A toggle lever locks a drone's folding arm. It stays shut past dead centre, but vibration must not work it open. This part, carried on the lever's flat side, locks it to the fixed fork.

Datum: the lever's pivot; x along the lever, y up from it, both in the plane of that side.
- When the lever is shut, the head of a fixed pin stands at x = 17, y = 2. It is 9 mm across and 2 mm proud of the plane.
- As the lever closes, the head arrives from below.
- The lever has a pad with two M3 threads at x = 56 and 65, y = 4.5. The pad begins at x = 52.
- Above y = 8.5 the lever's bar is in the way. From x = 31 its underside curves down, to y = 7.9 at x = 33.8; there the bar narrows to the plane of the side, and is out of the way beyond.
- It must engage by itself, and one finger must free it with no more than 15 N.
- Rain and fertiliser dust; 800 a year.

One flat spring can be catch, hinge and finger grip at once. I cut it by laser from 0.8 mm stainless 301 spring strip and make a single bend.

A 9.4 mm eye drops round the 9 mm head. The leaf is 7.8 mm wide and bends over the 35 mm between pad and pin. Its stiffness is 3EI/L³, about 4.5 N/mm, and it must rise 2.4 mm at the pin's middle to clear the 2 mm head at the edge nearer the pad, where it rises less. That takes 11 N, within a finger's reach. The stress at the pad is then about 450 MPa, low for spring strip.

The head comes from below, so the lower edge carries a lip, 5 mm long and flared outward by 35°. It rides up over the head as the lever closes, and the same lip is what the finger lifts. The bend has a 3.2 mm inside radius, four times the thickness. The top edge stops at y = 8.3, just under the bar's straight part. Between x = 32.8 and 33.8, where the underside curves down, a straight edge would run into the bar by up to 0.4 mm, and that could hold the eye off the head. So a round notch from x = 32 to 35 takes the edge down to y = 7.6, 0.3 mm clear of the curve's low end. The bending moment there is half that at the pad, so the notch doesn't weaken the leaf.

The model, in FreeCAD:

```python
"""Latch catch. As the lever shuts, the lip rides over the pin's head and the eye drops round it; a finger lifts the lip with 11 N to free it.
z = 0 is the lever's side and z points into the lever, so the catch and its lip lie on -z."""

import FreeCAD as App
import Part
from FreeCAD import Vector

LINK_AT = (-9, 41)
LEVER_AT = (8, 39)
FORK_PIN = (LEVER_AT[0] - LINK_AT[0], LINK_AT[1] - LEVER_AT[1])  # where the fork's pin lies on the shut lever
CATCH_T, CATCH_Z, CATCH_SCREWS, CATCH_HOLE = 0.8, (0.5, 8), (56, 65), 9.4
CATCH_LIP, CATCH_BEND, CATCH_FLARE = (-5, 5), 3.2, 35  # where the lip starts and its length, the bend's radius and angle
CATCH_NOTCH, NOTCH_R = (33.5, 9.6), 2  # the round notch that clears the bar where its underside curves down: centre and radius
X = Vector(1, 0, 0)

CATCH_SCREW_Z = 4.5


def catch_blank(lip_end):
    """The catch laid flat: a leaf along the lever, with an eye for the head of the fork's pin and a lip that ends at lip_end."""
    (x, y), (low, high), end = FORK_PIN, CATCH_Z, CATCH_SCREWS[1] + 4
    corners = [(x - 7.5, high + 0.3), (x - 7.5, lip_end), (x + 7.5, lip_end), (x + 7.5, low), (end, low), (end, high + 0.3)]
    outline = Part.makePolygon([Vector(*c, 0) for c in corners + corners[:1]])
    blank = Part.Face(outline).extrude(Vector(0, 0, -CATCH_T))

    # round the lip's corners, then the leaf's
    blank = blank.makeFillet(1, [e for e in blank.Edges
                                 if abs(e.Length - CATCH_T) < 1e-6 and abs(e.CenterOfMass.y - lip_end) < 1e-6])
    blank = blank.makeFillet(2, [e for e in blank.Edges
                                 if abs(e.Length - CATCH_T) < 1e-6 and e.CenterOfMass.y > low - 1e-6])

    holes = [(x, y, CATCH_HOLE / 2), (*CATCH_NOTCH, NOTCH_R)] + [(at, CATCH_SCREW_Z, 1.6) for at in CATCH_SCREWS]
    for hole_x, hole_y, radius in holes:
        blank = blank.cut(Part.makeCylinder(radius, CATCH_T + 2, Vector(hole_x, hole_y, -CATCH_T - 1)))
    return blank


(start, length), x = CATCH_LIP, FORK_PIN[0]
bend = Vector(0, start, -CATCH_T - CATCH_BEND)
blank = catch_blank(start - length)
lip_side = Part.makeBox(17, length + 1, CATCH_T + 2, Vector(x - 8.5, start - length - 1, -CATCH_T - 1))

leaf = blank.cut(lip_side)
section = Part.Face(Part.makePolygon([
    Vector(x - 7.5, start, 0),
    Vector(x + 7.5, start, 0),
    Vector(x + 7.5, start, -CATCH_T),
    Vector(x - 7.5, start, -CATCH_T),
    Vector(x - 7.5, start, 0),
]))
curve = section.revolve(bend, X, CATCH_FLARE)
lip = blank.common(lip_side).rotated(bend, X, CATCH_FLARE)
catch = leaf.multiFuse([curve, lip]).removeSplitter()

result = catch
Part.show(result)
```
